Two of these shafts, one at each end of a robot's forearm, carry the last wrist axis' drive inside a hollow shaft with a 24 mm bore. From the head end, a gear is pressed on over the first 15 or 30 mm, a 20 mm bore bearing may sit at 17 to 29 mm and a 20 mm seal at 31 to 36 mm; a second 20 mm bearing at 421 to 425 mm must slide on, with a shrunk collar behind it to 430 mm, and a splined hub with 17 teeth of module 1 covers 432 to 492 mm. The shaft must find that hub blind, carry 84 N m at the motor's peak and turn at about 2,200 rpm in grease; 1,600 are needed a year.

One shaft has to suit two different gears, so its head is a plain 20 mm k5 journal, 40 mm long, that takes either gear, the bearing and the seal. The press fit carries the torque and a 6 mm key backs it up.

Behind the head the diameter drops into the g5 band as far as 435 mm. The tail bearing can then slide to its place without being forced over a tight journal.

The spline is 40 mm long and ends at 490 mm. Its tips are turned down to 18.8 mm so that bearings pass over them, its last 4 mm taper to the roots, and a 12 mm conical nose leads into the hub.

The hob runs out in a 14.3 mm neck, the weakest section: 84 N m gives 146 MPa in shear there. That suits tempered 42CrMo4. The shaft is turned against a tailstock, ground, and hobbed last. Then it is nitrided, since the seal's lip would wear a groove in steel that is only tempered; the grinding allows for the few micrometres by which the journals grow.

The part in build123d (millimetres):

```python
"""Spindle."""

import math
from collections import namedtuple
from build123d import *

Facing = namedtuple("Facing", "at d inner", defaults=[0])  # a round or ring-shaped face
Flat = namedtuple("Flat", "at length width")  # a face within a rectangle
Seat = namedtuple("Seat", "at d depth")  # a bore with a lead-in
Spigot = namedtuple("Spigot", "at d depth outer")  # a journal with a lead-in, and its shoulder
Groove = namedtuple("Groove", "at d cord")  # in a face, for an O-ring of that bore and cord
Gap = namedtuple("Gap", "at length width depth")  # between the prongs of a fork
ArcSlots = namedtuple("ArcSlots", "at d width depth spans")  # round-ended, on a circle; spans: (from, to) in degrees
KeySeat = namedtuple("KeySeat", "d z length")  # in a shaft along z, on its +x side
Keyway = namedtuple("Keyway", "d z0 z1 width rise", defaults=[6, 2.8])  # in a hub; DIN 6885
Neck = namedtuple("Neck", "d z0 z1")  # a round-cornered relief in a shaft
ClipGroove = namedtuple("ClipGroove", "d z0 z1")  # in a shaft, for a circlip; DIN 471
Spline = namedtuple("Spline", "d end way length", defaults=[30])  # on the end of a shaft that points this way along z
Holes = namedtuple("Holes", "at spots d depth kind sink fine", defaults=["clear", None, None])  # sink: counterbore (d, depth); fine: pitch
Races = namedtuple("Races", "d levels ball outer", defaults=[False])  # two rows of balls, each as one bead
Teeth = namedtuple("Teeth", "count z0 z1")
WAYS = {"+X": (1, 0, 0), "-X": (-1, 0, 0), "+Y": (0, 1, 0), "-Y": (0, -1, 0), "+Z": (0, 0, 1), "-Z": (0, 0, -1)}


def on(way, x=0, y=0, z=0):
    """The plane through a point that faces along an axis."""
    return Plane((x, y, z), x_dir=(0, 0, 1) if "X" in way else (1, 0, 0), z_dir=WAYS[way])


def polar(radius, angle):
    return radius * math.cos(math.radians(angle)), radius * math.sin(math.radians(angle))


def mirrored(half):
    """A whole outline from the corners on one side of its first axis."""
    return half + [(u, -v, *rest) for u, v, *rest in reversed(half) if v]


def sleeve(outside, bore, z0, z1):
    return [(bore, z0), (outside, z0), (outside, z1), (bore, z1)]


STOCK = 4
FACE_CLEAR = 9  # what a cutter clears above a machined face
LEAD_IN = 0.6
WIDE_PLAY = 0.2
DRILLED = 16  # smaller bores are left as drilled, without a lead-in
PITCH = {4: 0.7, 5: 0.8, 6: 1, 8: 1.25, 10: 1.5, 12: 1.75, 16: 2, 20: 2.5}
TAP_RUN_OUT = 2.5  # pitches of drilled hole under a thread
DRILL_POINT = 0.3  # length of a 118 degree point, in diameters
KEY, KEY_DEPTH, SHORT_KEY = 6, 3.5, 14  # a gear's tight fit carries its torque, and the key backs it up
PRESSURE_ANGLE = 20
BACKLASH = 0.08
SPLINE_MODULE, SPLINE_PLAY, SPLINE_LEAD, SPLINE_NECK, NECK_RADIUS = 1, 0.04, 4, 12, 1.5  # the hob runs out in the neck
LIMITS = {"k5": {20: (2, 11), 35: (2, 13), 50: (2, 13), 55: (2, 15), 100: (3, 18)},
          "g5": {20: (-16, -7)}, "g6": {100: (-34, -12)}, "g8": {120: (-66, -12)}, "G6": {55: (10, 29), 80: (10, 29)},
          "M6": {27: (-17, -4), 42: (-20, -4), 44: (-20, -4), 55: (-24, -5), 80: (-24, -5)},
          "N6": {55: (-33, -14), 80: (-33, -14), 110: (-38, -16)}, "P7": {125: (-68, -28), 180: (-68, -28)}}
GROOVES = {4: (5.2, 3.2), 2: (2.8, 1.55)}  # width and depth for each cord


def fit(d, band):
    """A journal or seat is drawn in the middle of its band."""
    return round(d + sum(LIMITS[band][d]) / 2000, 2)


SPINDLE_D, QUILL_D, SLEEVE_D = 20, 35, 55
SPINDLE_JOURNAL, QUILL_JOURNAL, SLEEVE_JOURNAL = (fit(d, "k5") for d in (SPINDLE_D, QUILL_D, SLEEVE_D))
SPINDLE_TAIL = fit(SPINDLE_D, "g5")  # the tail bearing's inner ring slides on
SPINDLE_LENGTH = 490
SPINDLE_HEAD = 40
SPINDLE_GROUND = 435
SPINDLE_NOSE = 12


def spline_neck(spline):
    d, end, way, length = spline
    return Neck(d - 4.7 * SPLINE_MODULE, *sorted(end - way * z for z in (length, length + SPLINE_NECK)))


def spline_end(spline):
    """The corners of a shaft's profile from its neck to its end. The tips are turned down, so that bearings pass over them, and the
    teeth are tapered to their roots, so that they find the hub's gaps."""
    d, end, way, length = spline
    return [(d - WIDE_PLAY, end - way * (length + SPLINE_NECK)), (d - WIDE_PLAY, end - way * SPLINE_LEAD), (spline_neck(spline).d, end)]


def spline_teeth(spline):
    d, end, way, length = spline
    return Teeth(d // SPLINE_MODULE - 2, *sorted((end, end - way * length)))


SPINDLE_SPLINE = Spline(SPINDLE_D - 1, SPINDLE_LENGTH, 1, 40)
SPINDLE = [(0, 0), (SPINDLE_JOURNAL, 0), (SPINDLE_JOURNAL, SPINDLE_HEAD), (SPINDLE_TAIL, SPINDLE_HEAD + 1), (SPINDLE_TAIL, SPINDLE_GROUND),
           *spline_end(SPINDLE_SPLINE), (8, SPINDLE_LENGTH + SPINDLE_NOSE), (0, SPINDLE_LENGTH + SPINDLE_NOSE)]
SPINDLE_KEY = KeySeat(SPINDLE_JOURNAL, 8, SHORT_KEY)


def outline(corners, at=Plane.XY):
    """A sketch through corners (u, v) or (u, v, radius)."""
    points = [c[:2] for c in corners]
    if sum(a[0] * b[1] - a[1] * b[0] for a, b in zip(points, points[1:] + points[:1])) < 0:
        points.reverse()
    with BuildSketch(at, mode=Mode.PRIVATE) as sketch:
        Polygon(*points, align=None)
        for u, v, radius in (c for c in corners if len(c) == 3):
            fillet(sketch.vertices().sort_by_distance((u, v, 0))[0], radius)
    return sketch.sketch


def chamfered(profile, size=LEAD_IN):
    """A turned profile with its square outside corners broken."""
    points = [Vector(d / 2, z) for d, z in profile]
    sense = sum(a.cross(b).Z for a, b in zip(points, points[1:] + points[:1]))
    broken = []
    for before, corner, after in zip(points[-1:] + points, points, points[1:] + points[:1]):
        come, go = corner - before, after - corner
        square = 2 * corner.X > DRILLED and come.cross(go).Z * sense > 0 and abs(come.dot(go)) < 1e-6 and min(come.length,
                go.length) > 2.5 * size
        broken += [corner - come.normalized() * size, corner + go.normalized() * size] if square else [corner]
    return [(2 * p.X, p.Y) for p in broken]


def turned(profile, at=Plane.XY, mode=Mode.ADD, arc=360):
    """Revolves a profile of (diameter, z) about the plane's z axis."""
    section = Plane(at.origin, x_dir=at.x_dir, z_dir=-at.y_dir)
    return revolve(outline([(d / 2, *rest) for d, *rest in profile], section), Axis(at.origin, at.z_dir), arc, mode=mode)


def prism(corners, z0, z1, at=Plane.XY, mode=Mode.ADD):
    extrude(outline(corners, at.offset(z0)), z1 - z0, dir=at.z_dir, mode=mode)


def pitch_of(holes):
    return holes.fine or PITCH[holes.d]


def hole_profile(holes):
    d, depth = holes.d, holes.depth
    top = [(0, STOCK), (d, STOCK)]
    if holes.sink:
        wide, deep = holes.sink
        top = [(0, STOCK), (wide, STOCK), (wide, -deep), (d, -deep)]
    if holes.kind == "tap":
        core, floor = round(d - pitch_of(holes), 1), depth + TAP_RUN_OUT * pitch_of(holes)
        return top + [(d, -depth), (core, -depth), (core, -floor), (0, -floor)]
    floor = depth if holes.kind in ("ream", "bore") else depth + 1
    return top + [(d, -floor), (0, -floor - DRILL_POINT * d * (holes.kind == "pointed"))]


def machine(*groups):
    """Cuts lists of machined features from the part being built."""
    for cut in (cut for group in groups for cut in group):
        match cut:
            case Facing(at, d, inner):
                turned(sleeve(d, inner, 0, FACE_CLEAR), at, Mode.SUBTRACT)
            case Flat(at, length, width):
                with Locations(at.offset(FACE_CLEAR / 2)):
                    Box(length, width, FACE_CLEAR, mode=Mode.SUBTRACT)
            case Seat(at, d, depth):
                mouth = d + 2 * LEAD_IN
                turned([(0, 1), (mouth, 1), (mouth, 0), (d, -LEAD_IN), (d, -depth), (0, -depth)], at, Mode.SUBTRACT)
            case Spigot(at, d, depth, outer):
                tip = d - 2 * LEAD_IN
                turned([(tip, 1), (tip, 0), (d, -LEAD_IN), (d, -depth), (outer, -depth), (outer, 1)], at, Mode.SUBTRACT)
            case Groove(at, d, cord):
                width, depth = GROOVES[cord]
                turned(sleeve(d + 2 * width, d, -depth, 1), at, Mode.SUBTRACT)
            case Gap(at, length, width, depth):
                with Locations(at.offset(-depth / 2)):
                    Box(length, width, depth, mode=Mode.SUBTRACT)
            case ArcSlots(at, d, width, depth, spans):
                with BuildSketch(at, mode=Mode.PRIVATE) as slots:
                    for start, end in spans:
                        SlotArc(Edge.make_circle(d / 2, start_angle=start, end_angle=end), width)
                extrude(slots.sketch, depth, dir=-at.z_dir, mode=Mode.SUBTRACT)
            case KeySeat(d, z, length):
                with BuildSketch(on("+X", d / 2 - KEY_DEPTH, 0, z), mode=Mode.PRIVATE) as slot:
                    SlotOverall(length, KEY)
                extrude(slot.sketch, KEY_DEPTH, mode=Mode.SUBTRACT)
            case Keyway(d, z0, z1, width, rise):
                prism(mirrored([(0, width / 2), (d / 2 + rise, width / 2)]), z0, z1, mode=Mode.SUBTRACT)
            case Neck(d, z0, z1):
                turned([(d, z0, NECK_RADIUS), (d + 8, z0), (d + 8, z1), (d, z1, NECK_RADIUS)], mode=Mode.SUBTRACT)
            case ClipGroove(d, z0, z1):
                turned(sleeve(d + 8, d, z0, z1), mode=Mode.SUBTRACT)
            case Spline():
                machine([spline_neck(cut)])
                count, z0, z1 = spline_teeth(cut)
                add(tooth_gaps(Teeth(count, z0 - NECK_RADIUS, z1 + NECK_RADIUS), SPLINE_MODULE, SPLINE_PLAY), mode=Mode.SUBTRACT)
            case Races(d, levels, ball, outer):
                with Locations(*[(0, 0, z) for z in levels]):
                    Torus(d / 2, ball / 2 + 0.03 * outer, mode=Mode.SUBTRACT if outer else Mode.ADD)
            case Holes():
                drill = turned(hole_profile(cut), mode=Mode.PRIVATE)
                with Locations(cut.at), Locations(*cut.spots):
                    add(drill, mode=Mode.SUBTRACT)


def turned_part(profile, *cuts):
    with BuildPart() as part:
        turned(chamfered(profile))
        machine(cuts)
    return part.part


def half_tooth(count, module, radius, backlash=BACKLASH):
    """Half the angle, in degrees, that an involute tooth takes up at a radius."""
    pitch_radius, pressure = module * count / 2, math.radians(PRESSURE_ANGLE)
    there = math.acos(min(1, pitch_radius * math.cos(pressure) / radius))
    return math.degrees((math.pi * module / 2 - backlash) / (2 * pitch_radius) + math.tan(pressure) - pressure - math.tan(there) + there)


def tooth_gaps(teeth, module, backlash):
    pitch_radius = module * teeth.count / 2
    root, tip = pitch_radius - 1.25 * module, pitch_radius + 1.1 * module
    start = max(root, pitch_radius * math.cos(math.radians(PRESSURE_ANGLE)))
    foot, *flank = [polar(r, 180 / teeth.count - half_tooth(teeth.count, module, r, backlash)) for r in (root, start, pitch_radius, tip)]
    with BuildPart(mode=Mode.PRIVATE) as gaps:
        with BuildSketch(Plane.XY.offset(teeth.z0)):
            with PolarLocations(0, teeth.count, 180 / teeth.count):
                add(tooth_gap([foot], flank))
        extrude(amount=teeth.z1 - teeth.z0, dir=(0, 0, 1))
    return gaps.part


def tooth_gap(floor, flank, at=Plane.XY):
    """The gap between two teeth, from the corners of its floor and an odd number of points on one flank."""
    with BuildSketch(at, mode=Mode.PRIVATE) as gap:
        with BuildLine():
            Polyline(*dict.fromkeys([(floor[0][0], 0), *floor, flank[0]]))
            for k in range(0, len(flank) - 1, 2):
                ThreePointArc(*flank[k:k + 3])
            Line(flank[-1], (flank[-1][0], 0))
            mirror(about=Plane.XZ)
        make_face()
    return gap.sketch


result = turned_part(SPINDLE, SPINDLE_KEY, SPINDLE_SPLINE)
```
